This lower half of a drone's motor pod houses a speed controller to IP65, cools it in the rotor's air and clamps the arm. From where the rotor's and arm's axes cross (x outward, z up), the 30 mm tube ends at x = -50, backed from x = -95, with M3 clamp screws at x = -84 and -59, y = ±19.6. From x = -48 a wall must grip a 14.5 mm cable gland. The upper half, 72 mm wide, sits over a gasket squeezed to 1.35 mm, with M3 screws at (18, ±24), inside the gasket, whose heads sit on nylon sealing washers 7 mm across. The controller's underside is at z = -8, on M3 screws at x = -37.5 and 27.5, y = ±12.5; it sheds 19 W through a 26 × 38 mm pad (6 W/mK, 1 mm squeezed) at x = -6, where solder at y = 0 and ±12 needs 7.4 mm circles. A lens bonded on at x = 37 has 3 mm light pipes at y = ±3, z = -3.7, bonded into their holes to seal them. The tube must drain. Yearly: 3,000.

Housing, heat sink and clamp share one piece, and 3,000 a year carry a die, so I cast it in aluminium A380. Screw, light-pipe and drain holes are drilled afterwards in a jig.

The walls are 2.5 mm. A plinth rises 1.5 mm from the floor to meet the pad, with three sunk circles for the solder. Over the area that is left, the pad's drop at 19 W is about 4 K. Outside, fifteen fins, 2.5 mm high at 4.6 mm pitch, give the heat to the air; two 4.5 mm pips keep them off the bench.

Hard stops at the two nose screws set the gasket's squeeze. The clamp's ears have none and stay 1.35 mm apart, so their screws' pull goes into the tube.

The gland's seat is 14 mm, which squeezes its 14.5 mm waist. A 2 mm hole between tube and wall drains the tube outside the sealed room.

CAD program (CadQuery, mm):

```python
"""Pod bottom."""

import cadquery as cq
from math import atan2, cos, degrees, hypot, radians, sin, sqrt, tan

MOTOR_AT = 503  # along the arm
DRAFT = 1
GASKET_GAP = 1.35
M3_CLEAR = 3.4
DRAIN_D = 2  # drains the tube's end, outside the pod's seal
TUBE_D = 30
TUBE_L = 450
TUBE_FROM = 3
POD_R, POD_NOSE, POD_NOSE_HALF, POD_TAIL, POD_TAPER = 36, 37, 21, -52, 22
POD_BOTTOM = -13
POD_WALL = 2.5
POD_DRAFT = 2
POD_CORE_DRAFT = 3.5
POD_SPLIT = GASKET_GAP / 2
TUBE_END = TUBE_FROM + TUBE_L - MOTOR_AT
CLAMP_R, CLAMP_FROM = 17.5, -92
POD_WALL_FROM, POD_DRAIN_AT = TUBE_END + 2, TUBE_END + 0.6  # the pod's own wall shuts it off from the tube, which drains through the gap
POD_ROOM_FROM = POD_WALL_FROM + POD_WALL
GLAND_SEAT = 14
CLAMP_LEAD, CLAMP_RIM_R, CLAMP_RIM_L, DOME_END = 0.5, 18.7, 3, -42
CLAMP_BAND_AT = -47  # a second rim, where the clamp meets the pod
CLAMP_X, CLAMP_EAR, CLAMP_RIBS, CLAMP_RIB_PITCH = (-84, -59), 6.5, 8, 4
CLAMP_SCREWS = [(x, 19.6 * s) for x in CLAMP_X for s in (1, -1)]
NOSE_SCREWS = [(18, 24), (18, -24)]
NOSE_BOSS = 1
FINS, FIN_FROM, FIN_PITCH, FIN_T, FIN_H, FIN_INSET = 15, -38, 4.6, 2, 2.5, 0.8
PIP_D, PIP_H, PIPS = 5, 4.5, [(FIN_FROM + 7.5 * FIN_PITCH, y) for y in (31, -31)]  # keep the fins off the bench
LIGHT_D = 3
LIGHTS = [(3, -3.7), (-3, -3.7)]
ESC_Z, ESC_TAP = -8, 5.2
ESC_SCREWS, ESC_BOSS_D = [(x, y) for x in (-37.5, 27.5) for y in (12.5, -12.5)], 6.6
BRIDGE_X = -6
BRIDGE_PITCH = 12
HEAT_PAD, HEAT_GAP, SOLDER_ROOM = (26, 38, 1.2), 1, 7.4  # on a plinth under the bridges, which is sunk under the sockets' solder


def slope(angle):
    return tan(radians(angle))


def polar(r, angle):
    return r * cos(radians(angle)), r * sin(radians(angle))


def tapered(x0, x1, y0, y1, wide, narrow, draft=DRAFT):
    """A drafted block: the full oblong at height wide, and what is left of it at height narrow."""
    length, width = x1 - x0, y1 - y0
    loss = 2 * abs(narrow - wide) * slope(draft)
    return (
        cq.Workplane("XY", origin=((x0 + x1) / 2, (y0 + y1) / 2, wide))
        .rect(length, width)
        .workplane(offset=narrow - wide)
        .rect(length - loss, width - loss)
        .loft(ruled=True)
    )


def peg(d, wide, narrow, at=(0, 0), draft=DRAFT):
    """A drafted round boss or core pin, d across at height wide."""
    h = abs(narrow - wide)
    return cq.Solid.makeCone(d / 2, d / 2 - h * slope(draft), h, cq.Vector(*at, wide), cq.Vector(0, 0, narrow - wide))


def drill(points, d, top, depth):
    return cq.Workplane("XY", origin=(0, 0, top)).pushPoints(points).circle(d / 2).extrude(-depth)


def pod_section(inset, z, tail=POD_TAIL):
    """The pod's plan: round under the motor, with a square nose and a tail that narrows to the clamp."""
    r, half, nose = POD_R - inset, POD_NOSE_HALF - inset, POD_NOSE - inset
    shoulder, crown, back = (sqrt(r * r - half * half), half), polar(r, 75), polar(r, 90 + POD_TAPER)
    end = (tail + inset, back[1] - (back[0] - tail - inset) * slope(POD_TAPER))
    return (
        cq.Workplane("XY", origin=(0, 0, z))
        .moveTo(nose, -half)
        .lineTo(nose, half)
        .lineTo(*shoulder)
        .threePointArc(crown, back)
        .lineTo(*end)
        .lineTo(end[0], -end[1])
        .lineTo(back[0], -back[1])
        .threePointArc((crown[0], -crown[1]), (shoulder[0], -shoulder[1]))
        .close()
        .val()
    )


def clamp_web():
    """A ribbed web up one flank of the clamp, with room for the screws' heads."""
    middle = sum(CLAMP_X) / 2
    ribs = [(middle + CLAMP_RIB_PITCH * (k - (CLAMP_RIBS - 1) / 2), 1.2, 18.3, 13.6) for k in range(CLAMP_RIBS)]
    web = cq.Workplane("XY")
    for x, half, foot, crest in [(middle, 16.5, 17.8, 11.8)] + ribs:
        rows = ((half, 15.4, foot, POD_SPLIT), (half - 0.2, 14.8, foot - 0.3, CLAMP_EAR), (half - 0.45, 9, crest, 14))
        sections = [
            cq.Wire.makePolygon([cq.Vector(x - w, near, -z), cq.Vector(x + w, near, -z), cq.Vector(x + w, far, -z), cq.Vector(x - w, far, -z)], close=True)
            for w, near, far, z in rows
        ]
        web = web.union(cq.Solid.makeLoft(sections, True))
    for at in CLAMP_SCREWS:
        web = web.cut(peg(6.4, -CLAMP_R, -CLAMP_EAR, at))
    return web


def pod_half():
    """The box, half of the gland's seat, half of the tube clamp and its ears.

    The ears stay the gasket's gap apart, so all the pull of their screws (0.5 N m) goes into the grip on the tube.
    """
    split_z, roof = -POD_SPLIT, POD_BOTTOM + POD_WALL
    wall, stop, mouth, seat = POD_WALL_FROM, POD_ROOM_FROM, TUBE_D / 2 + CLAMP_LEAD, GLAND_SEAT / 2
    bore = [(CLAMP_FROM - 2, 0), (CLAMP_FROM - 2, mouth), (CLAMP_FROM, mouth), (CLAMP_FROM + 1.5, TUBE_D / 2), (wall - 0.3, TUBE_D / 2), (wall, seat), (stop + 1, seat), (stop + 1, 0)]
    rim = [(CLAMP_FROM + CLAMP_RIM_L + 0.4, CLAMP_R), (CLAMP_FROM + CLAMP_RIM_L, CLAMP_RIM_R), (CLAMP_FROM + 0.6, CLAMP_RIM_R)]
    band = [(CLAMP_BAND_AT + x, r) for x, r in ((CLAMP_RIM_L, CLAMP_R), (CLAMP_RIM_L - 0.4, CLAMP_RIM_R), (0.4, CLAMP_RIM_R), (0, CLAMP_R))]
    clamp = [(CLAMP_FROM, 0), (DOME_END, 0), (DOME_END - 1.5, CLAMP_R), *band, *rim, (CLAMP_FROM, mouth)]

    half = cq.Workplane("XY").polyline(clamp).close().revolve(360, (0, 0, 0), (1, 0, 0))
    half = half.cut(cq.Workplane("XY", origin=(0, 0, split_z)).box(200, 100, 50, centered=(True, True, False)))
    half = half.union(cq.Solid.makeLoft([pod_section(0, split_z), pod_section(abs(POD_BOTTOM - split_z) * slope(POD_DRAFT), POD_BOTTOM)], True))
    web = clamp_web()
    half = half.union(web).union(web.mirror("XZ"))
    for x, y in CLAMP_SCREWS:
        half = half.union(peg(8.4, split_z, -CLAMP_EAR, (x, y), POD_DRAFT))
        half = half.union(tapered(x - 3.6, x + 3.6, *sorted((y, y * 0.75)), split_z, -CLAMP_EAR, POD_DRAFT))

    half = half.cut(cq.Workplane("XY").polyline(bore).close().revolve(360, (0, 0, 0), (1, 0, 0)))
    inset = POD_WALL + abs(roof - split_z) * slope(POD_CORE_DRAFT)
    half = half.cut(cq.Solid.makeLoft([pod_section(POD_WALL, split_z, stop - POD_WALL), pod_section(inset, roof, stop - POD_WALL)], True))

    for x, y in NOSE_SCREWS:
        rib = tapered(hypot(x, y), POD_R - 1.2, -2.6, 2.6, POD_BOTTOM + 1, split_z - 1, POD_CORE_DRAFT)
        half = half.union(peg(7.4, POD_BOTTOM + 1, split_z, (x, y), POD_CORE_DRAFT))
        half = half.union(rib.rotate((0, 0, 0), (0, 0, 1), degrees(atan2(y, x))))
        half = half.union(peg(5.4, split_z, 0, (x, y), 10))  # a hard stop for the gasket
    return half


BRIDGES = [(BRIDGE_X, k * BRIDGE_PITCH) for k in (1, 0, -1)]  # the socket of each phase stands between its transistors


def make_pod_bottom():
    bottom = pod_half()
    for k in range(FINS):
        x = FIN_FROM + k * FIN_PITCH
        back, side = polar(POD_R, 90 + POD_TAPER), abs(x) + FIN_T / 2
        half = sqrt((POD_R - FIN_INSET) ** 2 - side**2) if x > back[0] else back[1] - (back[0] + side) * slope(POD_TAPER) - FIN_INSET
        half = 19.5 if abs(x - NOSE_SCREWS[0][0]) < 6 else half
        bottom = bottom.union(tapered(x - FIN_T / 2, x + FIN_T / 2, -half, half, POD_BOTTOM, POD_BOTTOM - FIN_H, 5))
    for at in PIPS:
        bottom = bottom.union(peg(PIP_D, POD_BOTTOM, POD_BOTTOM - PIP_H, at, 5))
    for at in ESC_SCREWS:
        bottom = bottom.union(peg(ESC_BOSS_D, POD_BOTTOM, POD_BOTTOM - FIN_H, at, 5))  # on the first and last fins: depth for the controller's tapped holes
        bottom = bottom.union(peg(ESC_BOSS_D, POD_BOTTOM + 1, ESC_Z, at, POD_CORE_DRAFT))
    for at in NOSE_SCREWS:
        bottom = bottom.union(peg(7.4, POD_BOTTOM, POD_BOTTOM - NOSE_BOSS, at, 5))

    w, length = HEAT_PAD[0] / 2 + 0.6, HEAT_PAD[1] / 2 + 0.6
    bottom = bottom.union(tapered(BRIDGE_X - w, BRIDGE_X + w, -length, length, POD_BOTTOM + POD_WALL, ESC_Z - HEAT_GAP, 15))
    for at in BRIDGES:
        bottom = bottom.cut(peg(SOLDER_ROOM, ESC_Z - HEAT_GAP, POD_BOTTOM + POD_WALL, at, 15))

    lights = cq.Workplane("YZ", origin=(POD_NOSE - 4, 0, 0)).pushPoints(LIGHTS).circle(LIGHT_D / 2).extrude(4)
    return (
        bottom.cut(lights)
        .cut(drill([(POD_DRAIN_AT, 0)], DRAIN_D, 0, CLAMP_R + 1))
        .cut(drill(ESC_SCREWS, 3, ESC_Z, ESC_TAP))
        .cut(drill(ESC_SCREWS, 2.5, ESC_Z, ESC_TAP + 0.8))
        .cut(drill(CLAMP_SCREWS, M3_CLEAR, 0, CLAMP_EAR))
        .cut(drill(NOSE_SCREWS, M3_CLEAR, 0, NOSE_BOSS - POD_BOTTOM))
    )


result = make_pod_bottom()
```
